Both sides of a robot's upper arm are open, over a belt drive on one side and a harness on the other. One cover design should close either side; that makes 3,000 a year.

Put the datum at the elbow pivot, on the flat rim, with y pointing down the arm. The rim is symmetrical about y. It has a 50 mm radius round the pivot, is 95 mm wide at y = 55 and 100 mm at y = 115, and ends in a blunt round at y = 188.5. M4 threads are 42 mm either side, at y = 0 and y = 120.

A pulley of 23.2 mm radius turns round the pivot, with its face 10.5 mm above the rim. The harness on the other side stands about as high, down the middle. You have 25 mm above the rim. The arm swings past people and fixtures: smooth outside, V-0 rated.

The pulley's face, 10.5 mm up, sets the height. A cover 14 mm high with a 2.5 mm wall leaves 11.5 mm inside, so it clears the pulley by 1 mm. I accept that small gap to keep the arm slim.

The outline follows the rim and is symmetrical, so the same moulding closes both sides. It is ABS V0. The walls lean in at 24° and the upper edge, but for the bevel and the pockets, is rounded by 4.5 mm, which suits a part that swings past people and also frees it from the mould.

Beyond the pivot the top is bevelled at 25°, to slim the end of the arm. The bevel starts 32 mm from the axis, so it stays clear of the pulley's 23.2 mm radius.

Four pockets with 3 mm floors sink the M4 heads and open through the side walls. A land of 7 x 1.2 mm on the rim's lower end takes the gate, because the sloping wall offers no place for it.

The bevel takes the 4.5 mm rounding off the elbow end and by itself would leave a plain edge there, and the pockets' mouths would be square. You ask for a smooth outside, so the bevel's edge is rounded by 2 mm all round and the mouths by 0.5 mm. The pockets' floors have 0.5 mm corners too, so that the rounding of each mouth runs round unbroken. That leaves a flat 7.6 mm wide for the 7 mm heads.

CAD program (CadQuery, mm):

```python
"""Upper arm cover, with its rim on z = 0.

Here y points up the arm and the elbow pivot is at y = 250: the brief's y is 250 less this one.
"""

from math import acos, atan2, cos, degrees, hypot, radians, sin, tan
import cadquery as cq

UPPER_LENGTH = 250
COVER_WALL = 2.5
WELL_DRAFT = 2
EDGE_GATE = (7, 1.2)  # width and height of the gate's land on the rim
BEVEL_EDGE, MOUTH_EDGE = 2, 0.5  # the outside's roundings, at the bevel and at the pockets' mouths
CLEARANCE = {3: 3.4, 4: 4.5, 5: 5.5, 6: 6.6, 8: 9, 10: 11}
HEAD = {3: 5.5, 4: 7, 5: 8.5, 6: 10, 8: 13, 10: 16}  # ISO 4762
COVER_HEIGHT = 14
# the 100 mm arcs start 0.5 further up than the rim's, clear of the pockets' rounded mouths; the outline is within 0.03 of the rim
UPPER_CHEEK = [(0, UPPER_LENGTH, 50), (-347.5, 195, -300), (50, 135.5, 100), (-8, 103.5, 42), (8, 103.5, 42), (-50, 135.5, 100), (347.5, 195, -300)]
UPPER_SCREWS = [(42, UPPER_LENGTH, 0), (-42, UPPER_LENGTH, 180), (42, 130, 0), (-42, 130, 180)]
BEVEL = cq.Plane(
    origin=(0, UPPER_LENGTH + 32, COVER_HEIGHT),
    xDir=(1, 0, 0),
    normal=(0, sin(radians(25)), cos(radians(25))),
)


def wrap(circles, inset=0):
    """Tangent lines and arcs, anticlockwise round circles (x, y, r); a negative radius is a hollow."""
    spans = []
    for a, b in zip(circles, circles[1:] + circles[:1]):
        dx, dy = b[0] - a[0], b[1] - a[1]
        out = atan2(dy, dx) - acos((a[2] - b[2]) / hypot(dx, dy))
        spans.append([(x + (r - inset) * cos(out), y + (r - inset) * sin(out)) for x, y, r in (a, b)])
    sketch = cq.Workplane("XY").moveTo(*spans[0][0])
    for (_, end), (following, _) in zip(spans, spans[1:] + spans[:1]):
        sketch = sketch.lineTo(*end).tangentArcPoint(following, relative=False)
    return sketch.close()


def tongues(screws, r, start, end, reach=30):
    """A round-ended tongue from each screw (x, y, heading) out through the nearest wall, narrowing from z = start to end."""
    middles = [(x + reach / 2 * cos(radians(heading)), y) for x, y, heading in screws]
    return (
        cq.Workplane("XY", origin=(0, 0, start))
        .pushPoints(middles)
        .slot2D(reach + 2 * r, 2 * r)
        .extrude(end - start, taper=WELL_DRAFT)
    )


def creases(body):
    """The edges above the rim at which two faces meet at an angle."""
    shape = body.val()

    def is_crease(edge):
        middle = edge.positionAt(0.5)
        if middle.z <= 0.01:
            return False
        ways = [face.normalAt(middle) for face in edge.ancestors(shape, "Face").Faces()]
        return degrees(ways[0].getAngle(ways[-1])) > 20

    return body.edges().filter(is_crease)


def on_bevel(edge):
    return BEVEL.toLocalCoords(edge.positionAt(0.5)).z > -0.01


def skin(inset):
    """The cover's outer body, or its inner one at an inset."""
    beyond = cq.Workplane(BEVEL).workplane(offset=-inset).rect(200, 200).extrude(50)
    return (
        wrap(UPPER_CHEEK, inset / cos(radians(24)))
        .extrude(COVER_HEIGHT - inset, taper=24)
        .faces(">Z")
        .edges()
        .fillet(4.5 - inset)
        .cut(beyond)
    )


m = 4
pocket_r = HEAD[m] / 2 + 0.7 + COVER_HEIGHT * tan(radians(WELL_DRAFT))

# the room inside, its corners rounded by half the wall
room = skin(COVER_WALL).cut(tongues(UPPER_SCREWS, pocket_r + COVER_WALL - 0.5, COVER_HEIGHT, 0))
room = room.solids().sort(lambda solid: solid.Volume())[-1]
room = creases(room).fillet(COVER_WALL / 2)

# the hollows over the screws' heads, with rounded corners at their floors
pockets = tongues(UPPER_SCREWS, pocket_r, COVER_HEIGHT, m - 1).faces("<Z").edges().fillet(MOUTH_EDGE)

cover = skin(0).cut(pockets)
cover = creases(cover).filter(lambda edge: not on_bevel(edge)).fillet(MOUTH_EDGE)
cover = cover.edges().filter(on_bevel).fillet(BEVEL_EDGE)
cover = cover.cut(room)

holes = (
    cq.Workplane("XY")
    .pushPoints([(x, y) for x, y, _ in UPPER_SCREWS])
    .circle(CLEARANCE[m] / 2)
    .extrude(m)
)
cover = cover.cut(holes)

# the gate's land, just proud of the rim's lower end
wide, high = EDGE_GATE
edge = UPPER_CHEEK[3][1] - UPPER_CHEEK[3][2]
land = cq.Workplane("XY", origin=(0, edge - 0.05, 0)).box(
    wide, COVER_WALL / 2 + 0.05, high, centered=(True, False, False)
)

result = cover.union(land)
```
